Nobody may open the disconnector while the breaker is closed, or close the breaker while the blades are out. This part on the interlock shaft does both jobs. 600 a year, inside the closed box.

Datum is the shaft's axis, seen from outside the box. The shaft is 16 mm and carries a hub 26 mm across on the part's outer side.

Two drive bars run along the shaft. Their noses are 4 mm thick and 12 mm high, with inner faces 18.3 mm left and right of the axis and centres 2.9 mm above it. A locking bar of the same section lies 28.5 to 32.5 mm to the left, at the same height. It slides straight, but the drive bars hang on cranks: in mid-stroke, with their noses in the part, they lie 1.4 mm lower than at either end.

The bars must enter whenever the part stands between 7° clockwise and 14° anticlockwise. Opening the blades turns it anticlockwise, by up to 129° and then back to 87°; there it must bar all three. With the noses in, it must stop before 23°, against 20 N m.

Room: 7.2 mm between hub and locking bar, 42 mm down to the bottom plate.

A notched disc can be both bolt and keyhole: the noses pass through it in one position and hold it there.

I cut it from 6 mm S235 by laser, 76 mm across. Its 38 mm radius reaches 5.5 mm past the locking bar's outer side, so the disc bars that too once it has turned.

Each notch is laid out with 0.8 mm of play above the nose and 2.2 mm below it. Its flanks are then turned outward about the shaft's axis, one by 7° and the other by 14°. That gives the required range for entry. The noses dip by 1.4 mm, and at their lowest still have 0.8 mm below them. With 0.8 mm below the level nose, they would pass freely only between 5° clockwise and 12° anticlockwise; beyond that they would strike the lower flanks. Past 14° the flanks close on the noses, and at about 16° the left one touches, well before 23°. The right one still has room below it, so the left nose takes the whole 20 N m at a radius of 22 mm, about 900 N. The flank then stands 2° off the nose's flat top and meets only its outer edge, 6 mm long. At the 235 N/mm² where S235 yields, 900 N needs 3.8 mm², a strip 0.6 mm wide, so the edge beds in by 0.02 mm. That does no harm.

The core between the notches has a radius of 16.3 mm. That clears the noses by 2 mm and leaves a 3 mm ledge round the hub for the weld. The bore is 16.2 mm, as the hub does the centring. Disc and hub are zinc-coated together.

The model, in CadQuery:

```python
"""Interlock cam."""

import math
import cadquery as cq


def sin(a):
    return math.sin(math.radians(a))


def cos(a):
    return math.cos(math.radians(a))


def polar(centre, r, angle):
    return centre[0] + r * cos(angle), centre[1] + r * sin(angle)


def carried(centre, angle, point):
    """A point of a piece that lies on centre, turned by angle."""
    return polar(polar(centre, point[0], angle), point[1], angle + 90)


O = (0, 0)
SLIP = 0.2  # added to a hole that is left as cut
LOCK = (0, 85)
LOCK_CAM = (76, 6)
NOSE_H = 12
LOCK_WINDOW, NOSE_PLAY = (-7, 14), 0.8  # the cam's range for entry; the least play above the noses and below them
SPINDLE_D = 16
PIVOT_Z = 173
BAR_ARM = 80
THROW = 21.6
BAR_X = 18.3
BAR_W = 25
ROCKER = (-162, PIVOT_Z)
CLOSED = -THROW / 2
BAR_LEVEL = polar(ROCKER, BAR_ARM, CLOSED - 90)[1]
NOSE_Z = BAR_LEVEL - (BAR_W - NOSE_H) / 2
NOSE_DIP = BAR_ARM * (1 - cos(THROW / 2))  # the drive bars' noses lie so much lower in mid-stroke

r, root = LOCK_CAM[0] / 2, BAR_X - 2
low = NOSE_Z - LOCK[1] - NOSE_H / 2 - NOSE_DIP - NOSE_PLAY
high = NOSE_Z - LOCK[1] + NOSE_H / 2 + NOSE_PLAY


def wall(s, z, turn):
    """The ends of a notch wall, on the root circle and on the rim."""
    return [carried(O, -turn, (s * math.sqrt(radius**2 - z**2), z)) for radius in (root, r)]


first, last = LOCK_WINDOW
right_upper, right_lower = wall(1, high, first), wall(1, low, last)
left_upper, left_lower = wall(-1, high, last), wall(-1, low, first)

cam = (
    cq.Workplane("XY")
    .moveTo(*right_upper[0])
    .lineTo(*right_upper[1])
    .threePointArc((0, r), left_upper[1])
    .lineTo(*left_upper[0])
    .threePointArc((-root, 0), left_lower[0])
    .lineTo(*left_lower[1])
    .threePointArc((0, -r), right_lower[1])
    .lineTo(*right_lower[0])
    .threePointArc((root, 0), right_upper[0])
    .close()
    .extrude(LOCK_CAM[1])
)

# the corners at which the outline turns inward
cam = (
    cam.edges("|Z")
    .filter(lambda e: math.hypot(e.Center().x, e.Center().y) < root + 1)
    .fillet(1)
)

cam = cam.faces(">Z").workplane(origin=(0, 0, 0)).hole(SPINDLE_D + SLIP)

result = cam
```
